In the head of a glass lifter, a pair of links passes the tilt cylinder's force from a rocker to the seat that holds the pane. You are designing one link; both are the same.

Along the link the two 25 mm pins are 250 apart. Each turns in a bush of 28 mm outside and 12 mm length, one per link end. Across the head, measured from its mid-plane, the cylinder's rod eye reaches to 15.5 and the rocker's and seat's plates begin at 29; the link moves between them. A cross tie joins the pair at mid-length.

With 400 kg on the cups, the pair carries 16.4 kN, in push or pull. Movement is slow and through large angles. The machine works in dust and showers. Yearly need: 400.

The slot between rod eye and outer plates is 13.5 mm wide. A 12 mm plate fills it, leaves room to move on both sides and matches the bush length. I take S355, laser-cut, with the two 28 mm bush seats reamed.

The link is a band 48 mm wide with round ends. Through an eye, (48 − 28) × 12 = 240 mm² carries 8.2 kN at 34 MPa.

It bows by 42 mm at mid-length, and the bow has its price. The force runs straight from pin to pin, so the middle also bends: 8,200 × 42/(12 × 48²/6) = 75 MPa, plus 14 MPa direct. At 89 MPa it stays well below the steel's 355.

The bush seats are masked before powder coating.

The model, in FreeCAD:

```python
"""Curved link."""

import FreeCAD as App
import Part
from FreeCAD import Vector

PIN = 25
EYE_BUSH = (PIN, 28, 12)
LINK_L = 250
LINK_BOW = 42
LINK_T = 12
EYE_R = 24


def holes(d, points):
    """Round holes through the thickness of the link."""
    return [Part.makeCylinder(d / 2, LINK_T, Vector(x, y, 0)) for x, y in points]


# Radius and centre of the middle arc, from its chord and bow
middle_r = ((LINK_L / 2) ** 2 + LINK_BOW ** 2) / (2 * LINK_BOW)
centre = Vector(LINK_L / 2, LINK_BOW - middle_r, 0)

# Across the link and out past its end, at each eye
left = Vector(0, 0, 0)
right = Vector(LINK_L, 0, 0)
left_across = (left - centre) * (EYE_R / middle_r)
right_across = (right - centre) * (EYE_R / middle_r)
left_out = Vector(-left_across.y, left_across.x, 0)
right_out = Vector(right_across.y, -right_across.x, 0)

outline = [
    Part.Arc(left + left_across,
             Vector(LINK_L / 2, LINK_BOW + EYE_R, 0),
             right + right_across),
    Part.Arc(right + right_across, right + right_out, right - right_across),
    Part.Arc(right - right_across,
             Vector(LINK_L / 2, LINK_BOW - EYE_R, 0),
             left - left_across),
    Part.Arc(left - left_across, left + left_out, left + left_across),
]
profile = Part.Face(Part.Wire([arc.toShape() for arc in outline]))
part = profile.extrude(Vector(0, 0, LINK_T))
part = part.cut(holes(EYE_BUSH[1], [(0, 0), (LINK_L, 0)]))

result = part
Part.show(result)
```
